This bracket hangs a side brush, and one end of the battery's tray, under a chassis rail. One design must serve left and right; 200 a year.

Take the midpoint between the brush's two M8 screws as datum, level with the rail's underside. The screws lie 28 ahead of and behind it.
- Rail: steel box, from 46 to 84 inboard, its corners rounded by 4.
- Brush yoke: a flat plate, 55.5 wide, bolted up from below, from 42 ahead to 50 behind.
- Tray ear: 4.76 thick, under the rail, held from below by two M6 × 12 screws 71 inboard, one 55 ahead and one 23 behind.

The brush unit weighs 10 kg, centred 233 ahead of the datum. The tray end brings 340 N. Allow three times both for shocks. Road spray reaches everything here.

I cut one flat plate from 7.94 mm S235 and weld it under the rail. Every hole is tapped right through, so the same plate turned over fits the other side.

The brush sets the section. Three times 10 kg, 233 mm ahead, twists the overhanging part with about 70 Nm. Over 90 × 7.94 mm that gives 37 MPa of shear, which is low. The thickness also gives the M8 screws a full diameter of thread. The M6 × 12 screws enter 7.2 mm through the tray's ear, so their tips stop short of the rail above.

A toe runs forward under the rail to 71 mm ahead of the datum, to take the tray's front screw. Beyond the rail it isn't needed, so the outline slopes back to the 90 mm pad for the yoke. The inner edge stays 2 mm inside the rail's face, under the rounded corner. The weld there bridges a gap of 0.5 mm and runs up the curve. Threads are masked before coating.

The model, in build123d:

```python
"""Lift bracket."""

import functools
from math import atan2, cos, degrees, dist, pi, radians, sin, tan
from build123d import *

HEAVY = 7.94
RAIL_X = 330
RAIL_W = 38.1
INNER = RAIL_X - RAIL_W / 2
STEM_PCD = 56
YOKE_AHEAD = 32
SIDE_X = 395
SIDE_PIVOT_Y = -703
TRAY_EDGES = (-806, -697)
TRAY_X = 324
TRAY_SCREWS = (-790, -712)


def polar(r, angle, centre=(0, 0)):
    return centre[0] + r * cos(radians(angle)), centre[1] + r * sin(radians(angle))


def grid(us, vs):
    return [(u, v) for u in us for v in vs]


def turns(corners, closed):
    """Each corner with its heading in and its turn, left positive."""
    for k, here in enumerate(corners):
        before, after = corners[k - 1], corners[(k + 1) % len(corners)]
        come, go = (atan2(b[1] - a[1], b[0] - a[0]) for a, b in ((before, here), (here, after)))
        if not closed and k in (0, len(corners) - 1):
            come = go = come if k else go
        yield here, come, (go - come + pi) % (2 * pi) - pi


def outline(plane, corners):
    """Sketch of a polygon; a third number rounds its corner."""
    legs = []
    for (u, v, *r), come, turn in turns(corners, True):
        reach = r[0] * tan(abs(turn) / 2) if r else 0
        legs.append((polar(-reach, degrees(come), (u, v)), polar(reach, degrees(come + turn), (u, v)), come))
    edges = []
    for (start, end, come), (after, _, _) in zip(legs, legs[1:] + legs[:1]):
        if dist(start, end) > 1e-6:
            edges.append(Edge.make_tangent_arc(start, (cos(come), sin(come)), end))
        if dist(end, after) > 1e-6:
            edges.append(Edge.make_line(end, after))
    face = plane * Face(Wire(edges))
    return face if face.normal_at().dot(plane.z_dir) > 0 else -face


def pad(plane, corners, depth, mode=Mode.ADD):
    """Extrudes a polygon from the plane."""
    extrude(outline(plane, corners), depth, mode=mode)


def bosses(plane, spots, d, depth, mode=Mode.ADD):
    """Extrudes circles from the plane."""
    with BuildSketch(plane) as circles:
        with Locations(*spots):
            Circle(d / 2)
    extrude(circles.sketch, depth, dir=plane.z_dir, mode=mode)


def holes(plane, spots, d, depth):
    bosses(plane, spots, d, depth, Mode.SUBTRACT)


LIFT_BRACKET_Y = SIDE_PIVOT_Y - YOKE_AHEAD


def plate(corners, t, *drilled):
    """A flat piece; drilled: (spots, diameter)."""
    with BuildPart() as piece:
        pad(Plane.XY, corners, t)
        for spots, d in drilled:
            holes(Plane.XY, spots, d, t)
    return piece.part


@functools.cache
def make_lift_bracket():
    """Carries a side brush's yoke and one end of the battery's tray; turned over for the right.

    Drawn for the left: x runs outward, y rearward, and z = 0 is the lower face, 7.94 below the brief's datum.
    """
    inner, screws = INNER + 2 - SIDE_X, [(TRAY_X - SIDE_X, y - LIFT_BRACKET_Y) for y in TRAY_SCREWS]
    toe = TRAY_EDGES[0] - LIFT_BRACKET_Y
    corners = [(30, -45, 6), (30, 45, 6), (inner, 45, 6), (inner, toe, 6), (inner + 28, toe, 6), (inner + 45, -45, 10)]
    return plate(corners, HEAVY, (grid([0], (-STEM_PCD / 2, STEM_PCD / 2)), 8), (screws, 6))


result = make_lift_bracket()
```
